Chassis and cooler for a servo drive, 55 wide at most: 21 W, no fan, 40 °C air. x runs right, y up, z out from the cabinet wall.

M5 wall screws: (5.6,-10.7), (34,168.5). Board faces: x 10.2, M3 at (y,z) (7,122) (46,125.5) (7.5,54) (92,11) (153,11) (152,69) (92.5,99) (87,125) (152,108) (134,123). Display board: underside z 132.4, M3 at (30,135.2). Semiconductors: cooled faces x 19.2, y 8.5–89, z 20–44; M3 at (y,z) (12.5,32) (51.5,32) (76,32). Live capacitors, diameter 35, at (y,z) (27.5,107) (64,107), reach x 40.2; 3.5 air. Resistor outside, 60x20x8: M3 at (y,z) (64,72.2) (132,72.2); 15 mm plug hole at (27.5,72.2). M4 earths: x 29 and 39.5, y -9.3, z 48. A 160 tall shell, 2 thick, slides on from the front. Its outside starts at x 0 and spans y 0–160 at z 145, and each wall spreads 0.5° towards the cabinet wall; below z 86.5 it leaves the fins and the earths open. Its end walls have windows, x 10.8–17.2, z 15.8–20.3. 20,000 yearly.

So many mounting points at this volume suit one die casting in A380: back plate, cooler and board frame together.

Ten upright fins let warm air rise. They reach x 45.5 and are 21 mm tall behind the semiconductors, 13.5 mm where the base steps out. With about 0.06 m² at 6 W/m²K, 21 W means some 58 K above the air. That is tight and needs a test. In 40 °C air it also puts the open fins at about 98 °C, which burns a hand at a touch. The casting has no clear face for a warning, so the shell's designer is asked for a yellow hot-surface label (ISO 7010 W017), a triangle of 25 mm a side, on the outside of the shell's right wall between z 90 and 115, right beside the fins. The shell still lacks it, and until it is on, nothing warns of the heat.

The base is 3 mm thick. A window lets the capacitors through with their 3.5 mm of air, instead of stacking fins on top of them. Two fins are cut away in the middle for the resistor.

Bosses meet the boards as cast. Only the semiconductor seat, the earth tab and the display board's post are milled, as they need flat faces. Gussets at both ends centre the shell, and a barb on each stands 0.8 mm into its window. Fins have 2° of draft. One foot is slotted, so the drive can be set down on a screw already in place.

CAD program (build123d, mm):

```python
"""Heat sink."""

import math
from functools import cache
from build123d import *

STOCK = 0.5                             # left on cast faces that are machined
SHUT_OFF = 3                            # edges lean so far where the halves of a mould shut on each other
BOARD_T = 1.6
DRIVE_H = 160
DEPTH = 145
WALL = 2
DRAFT = 0.5
SHOULDERS = [(43.5, 137), (46, 131)]    # x and z where the shell's right side steps out; the back plate reaches the outer step
PLATE_T, PLATE_OUT, FOOT_W, FOOT_OUT, FOOT_X, FOOT_Y, FOOT_SLOT = 4, 1.2, 13, 14.5, 5.6, 10.7, 5.5  # the slot takes M5
TOP_FOOT = (26, 42)                     # across the diagonal from the lower one
PLATE_FALL = 0.4                        # draft of the back plate's top, each way from the base
SINK_IN = 2.4                           # the heat sink's ends, inside the shell
BASE_X, RAISED_X, BASE_T, FIN_TIP, DECK_TOP = 21.5, 29, 3, 45.5, 127
FINS, FIN_Z, FIN_PITCH, FIN_T, FIN_DRAFT, RISER = 10, 10.7, 8.2, 1.5, 2, 6
TAB_X, TAB_OUT, TAB_TOP, TAB_T = (23.5, 44.5), 15, 48, 6
ARCH_TOP, ARCH_END = 134, 98            # the deck rises round the capacitors
EARTH_SCREWS = [(29, -9.3), (39.5, -9.3)]
BARB_X, BARB_Z, BARB, SHELL_PLAY = (11, 17), 16, 0.8, 0.2
GUSSET_TOP = 24                         # at the barb's right side
DECK_WINDOW, WINDOW_DRAFT = (100, 127, 95, 119), 3
RIM_Z = PLATE_T - PLATE_FALL            # the shell's rim stands on the back plate
BACKING_RIBS, BACKING_RIB = (40, 80, 120), (3, 5.6)  # they back the shell's left wall: their places, width and top
BOARD_X = 8.6                           # underside of power and control board, whose x and y are the drive's y and z
BOARD_FACE, STANDOFF = BOARD_X + BOARD_T, 9
SEAT_X = BOARD_FACE + STANDOFF
EARTH_BOSS, SCREEN_BOSS = (7, 122), (134, 123)  # their screws earth the two boards
POWER_SCREWS = [EARTH_BOSS, (46, 125.5), (7.5, 54), (92, 11), (153, 11), (152, 69)]
CONTROL_SCREWS = [(92.5, 99), (87, 125), (152, 108), SCREEN_BOSS]
BOSS_THREAD = (7.5, 9.5)                # depth of thread and of drill
MODULE_AT = (32, 32)
MODULE_SCREWS = 39
BRIDGE_AT = (76, 32)
SEAT = (8.5, 89, 20, 44)                # milled seat of module and bridge
CAPACITORS, CAPACITOR, CAN_GAP = [(27.5, 107), (64, 107)], (35, 30), 3.5  # the cans are live, and the deck keeps so much air round them
BRAKE_SOCKET_AT = (27.5, 72.2)
RESISTOR_Y = 98
RESISTOR_SCREWS = 68
RESISTOR_PAD = 2.5
BAY = (16, 140)
GROMMET_D = 15
PANEL_BOARD_Z = 132.4
PANEL_SCREW = (30, 135.2)
PANEL_POST = (7, 7.4, 118)              # the post under the display board: width, length, foot
tan = lambda degrees: math.tan(math.radians(degrees))
FIN_LEVELS = [FIN_Z + k * FIN_PITCH for k in range(FINS)]
SEAT_SCREWS = [(MODULE_AT[0] - MODULE_SCREWS / 2, MODULE_AT[1]), (MODULE_AT[0] + MODULE_SCREWS / 2, MODULE_AT[1]), BRIDGE_AT]
RESISTOR_HOLES = [(RESISTOR_Y + s * RESISTOR_SCREWS / 2, BRAKE_SOCKET_AT[1]) for s in (-1, 1)]
TAP_DRILL = {3: 2.5, 4: 3.3, 6: 5}
lean = lambda z: (DEPTH - z) * tan(DRAFT)   # how far the shell's walls have spread at z


def outline(points, plane=Plane.XY):
    """A sketch through points (x, y), or (x, y, corner radius)."""
    with BuildSketch(plane) as sketch:
        with BuildLine():
            Polyline(*[p[:2] for p in points], close=True)
        make_face()
        for x, y, r in (p for p in points if len(p) > 2):
            fillet(sketch.vertices().sort_by_distance((x, y, 0))[0], r)
    return sketch.sketch


def half_section(points):
    """The sketch of a turned shape: points (diameter, z)."""
    return outline([(p[0] / 2, *p[1:]) for p in points], Plane.XZ)


def panel(x0, x1, y0, y1, plane=Plane.XY, r=0):
    return outline([(x, y, r) if r else (x, y) for x, y in ((x0, y0), (x1, y0), (x1, y1), (x0, y1))], plane)


def discs(places, d, plane=Plane.XY):
    with BuildSketch(plane) as sketch:
        with Locations(*places):
            Circle(d / 2)
    return sketch.sketch


def tapped_hole(d, thread, depth):
    """The sketch of a blind tapped hole, from z = 0 down."""
    core = TAP_DRILL[d]
    return half_section([(0, 0), (d, 0), (d, -thread), (core, -thread), (core, -depth), (0, -depth - core / 2 * tan(20))])


level = Plane.XY.offset
across = Plane.YZ.offset                # local x and y are y and z
along = lambda y: Plane.XZ.offset(-y)   # local x and y are x and z; the normal is -y


def fin_section():
    """The heat sink seen along its fins, as points (x, z): the back plate's crown, the stepped base and the deck."""
    low, high, riser, slope = BASE_X + BASE_T, RAISED_X + BASE_T, FIN_LEVELS[RISER], tan(FIN_DRAFT)
    points = [(PLATE_OUT, PLATE_T - PLATE_FALL), (PLATE_OUT, PLATE_T - 1), (FIN_TIP, PLATE_T - 1), (FIN_TIP, PLATE_T - PLATE_FALL), (low, PLATE_T + 0.6, 1)]
    for k, z in enumerate(FIN_LEVELS):
        under, over = low if k <= RISER else high, low if k < RISER else high
        points += [(under, z - FIN_T / 2 - (FIN_TIP - under) * slope, 1), (FIN_TIP, z - FIN_T / 2, 0.5), (FIN_TIP, z + FIN_T / 2, 0.5), (over, z + FIN_T / 2 + (FIN_TIP - over) * slope, 1)]
    return points + [(high, DECK_TOP), (RAISED_X, DECK_TOP), (RAISED_X, riser + 1.8, 1), (BASE_X, riser + 1.5, 1.5), (BASE_X, PLATE_T + 0.6, 1)]


inner_face = lambda z: BASE_X if z < FIN_LEVELS[RISER] else RAISED_X


@cache
def sink_casting():
    top, low, high, spread = DRIVE_H - SINK_IN, BASE_X + BASE_T, RAISED_X + BASE_T, tan(1)
    left, far, (tab0, tab1) = -PLATE_OUT, DRIVE_H + PLATE_OUT, TAB_X
    with BuildPart() as casting:
        extrude(outline(fin_section(), along(SINK_IN)), top - SINK_IN, dir=(0, 1, 0))
        for y, way in ((SINK_IN, 1), (top, -1)):
            extrude(outline([(low, y), (FIN_TIP + 1, y + way * (FIN_TIP + 1 - low) * spread), (FIN_TIP + 1, y)]), DECK_TOP, dir=(0, 0, 1), mode=Mode.SUBTRACT)
        # back plate with a slotted foot below and a holed one above
        with BuildSketch():
            add(outline([(left, -FOOT_OUT, 1.5), (FOOT_W, -FOOT_OUT, 1.5), (FOOT_W, left, 1), (SHOULDERS[1][0], left, 1), (SHOULDERS[1][0], far, 1), (TOP_FOOT[1], far, 1),
                         (TOP_FOOT[1], DRIVE_H + FOOT_OUT, 1.5), (TOP_FOOT[0], DRIVE_H + FOOT_OUT, 1.5), (TOP_FOOT[0], far, 1), (left, far, 1)]))
            with Locations((FOOT_X, -FOOT_Y - 5)):
                SlotCenterToCenter(10, FOOT_SLOT, rotation=90, mode=Mode.SUBTRACT)
            with Locations((sum(TOP_FOOT) / 2, DRIVE_H + FOOT_OUT - 6)):
                Circle(FOOT_SLOT / 2, mode=Mode.SUBTRACT)
        extrude(amount=PLATE_T - PLATE_FALL)
        # earth tab
        extrude(panel(-TAB_OUT - 0.4, SINK_IN + 1, TAB_TOP - TAB_T - 0.4, TAB_TOP + 0.75, across(tab0)), tab1 - tab0, taper=1.2)
        # bay of the braking resistor, the hole for its plug, and the deck's arch and windows
        extrude(panel(*BAY, FIN_LEVELS[RISER] + 3.5, FIN_LEVELS[-1] - 3.5, across(high)), FIN_TIP - high + 1, taper=-2, mode=Mode.SUBTRACT)
        extrude(discs([BRAKE_SOCKET_AT], GROMMET_D, across(RAISED_X)), BASE_T, taper=-1, mode=Mode.SUBTRACT)
        extrude(outline([(SINK_IN, DECK_TOP), (ARCH_END + ARCH_TOP - DECK_TOP, DECK_TOP), (ARCH_END, ARCH_TOP, 3), (SINK_IN, ARCH_TOP, 3)], across(RAISED_X)), BASE_T, dir=(1, 0, 0))
        with BuildSketch(across(RAISED_X)) as window:
            with Locations(*CAPACITORS):
                Circle(CAPACITOR[0] / 2 + CAN_GAP)
            fillet(window.vertices().filter_by(lambda v: abs(v.Y - CAPACITORS[0][1]) > 1), 3)
        extrude(amount=BASE_T + 2, taper=-WINDOW_DRAFT, mode=Mode.SUBTRACT)
        extrude(panel(*DECK_WINDOW, across(RAISED_X), 5), BASE_T, taper=-WINDOW_DRAFT, mode=Mode.SUBTRACT)
        # seat of the semiconductors, board bosses and the display board's post
        extrude(panel(*SEAT, across(BASE_X), 2), SEAT_X - STOCK - BASE_X, taper=3)
        for y, z in POWER_SCREWS + CONTROL_SCREWS:
            extrude(discs([(y, z)], 6.2, across(BOARD_FACE)), inner_face(z) - BOARD_FACE, taper=-1.5)
        extrude(discs(RESISTOR_HOLES, 7, across(RAISED_X)), -RESISTOR_PAD, taper=3)
        (x, y), (w, length, foot) = PANEL_SCREW, PANEL_POST
        for end in (x - w / 2, x + w / 2):
            extrude(panel(y - length / 2, y + length / 2, foot, PANEL_BOARD_Z + STOCK, across(RAISED_X), 1), end - RAISED_X, taper=2)
        # gussets, each with a pad that centres the shell and a barb that holds it, and the ribs behind its left wall
        for y, way in ((0, 1), (DRIVE_H, -1)):
            gusset = [(BASE_X + 1, SINK_IN), (BASE_X, SINK_IN), (BARB_X[1], SINK_IN - 0.15), (BARB_X[0], SINK_IN), (BARB_X[0], SINK_IN + 2.4), (BASE_X + 1, SINK_IN + 2.8)]
            with BuildPart():
                extrude(outline([(u, y + way * v) for u, v in gusset], level(PLATE_T - 1)), GUSSET_TOP, dir=(0, 0, 1))
                split(bisect_by=Plane((BARB_X[1], 0, GUSSET_TOP), z_dir=(-tan(SHUT_OFF), 0, 1)), keep=Keep.BOTTOM)
            wall = WALL - lean(BARB_Z)
            barb = [(SINK_IN + 0.5, PLATE_T - 1), (wall + SHELL_PLAY, PLATE_T - 1), (wall + SHELL_PLAY, BARB_Z), (wall - BARB, BARB_Z), (wall - BARB, BARB_Z + 1), (SINK_IN + 0.5, GUSSET_TOP - 0.5)]
            extrude(outline([(y + way * v, z) for v, z in barb], across(BARB_X[0])), BARB_X[1] - BARB_X[0], dir=(1, 0, 0))
        for y in BACKING_RIBS:
            extrude(panel(y - BACKING_RIB[0] / 2, y + BACKING_RIB[0] / 2, 2, BACKING_RIB[1] + 0.4, across(BASE_X)), WALL - lean(RIM_Z) + SHELL_PLAY + 0.05 - BASE_X, taper=1.5)
    return casting.part


with BuildPart() as sink:
    add(sink_casting())
    extrude(panel(SEAT[0] - 0.5, SEAT[1] + 0.5, SEAT[2] - 0.5, SEAT[3] + 0.5, across(SEAT_X)), -1, mode=Mode.SUBTRACT)
    extrude(panel(TAB_X[0] - 1, TAB_X[1] + 1, -TAB_OUT - 1, SINK_IN - 0.5, level(TAB_TOP)), 2, mode=Mode.SUBTRACT)
    extrude(discs([PANEL_SCREW], 14, level(PANEL_BOARD_Z)), 2, mode=Mode.SUBTRACT)
    extrude(discs(SEAT_SCREWS, 3, across(SEAT_X)), BASE_X + BASE_T - SEAT_X + 0.5, mode=Mode.SUBTRACT)
    extrude(discs(RESISTOR_HOLES, 3, across(RAISED_X + BASE_T)), -6, mode=Mode.SUBTRACT)
    extrude(discs(EARTH_SCREWS, 4, level(TAB_TOP)), -TAB_T - 1, mode=Mode.SUBTRACT)
    for y, z in POWER_SCREWS + CONTROL_SCREWS:
        revolve(Pos(BOARD_FACE, y, z) * Rot(0, -90, 0) * tapped_hole(3, *BOSS_THREAD), Axis((0, y, z), (1, 0, 0)), mode=Mode.SUBTRACT)
    revolve(Pos(*PANEL_SCREW, PANEL_BOARD_Z) * tapped_hole(3, *BOSS_THREAD), Axis((*PANEL_SCREW, 0), (0, 0, 1)), mode=Mode.SUBTRACT)

result = sink.part
```
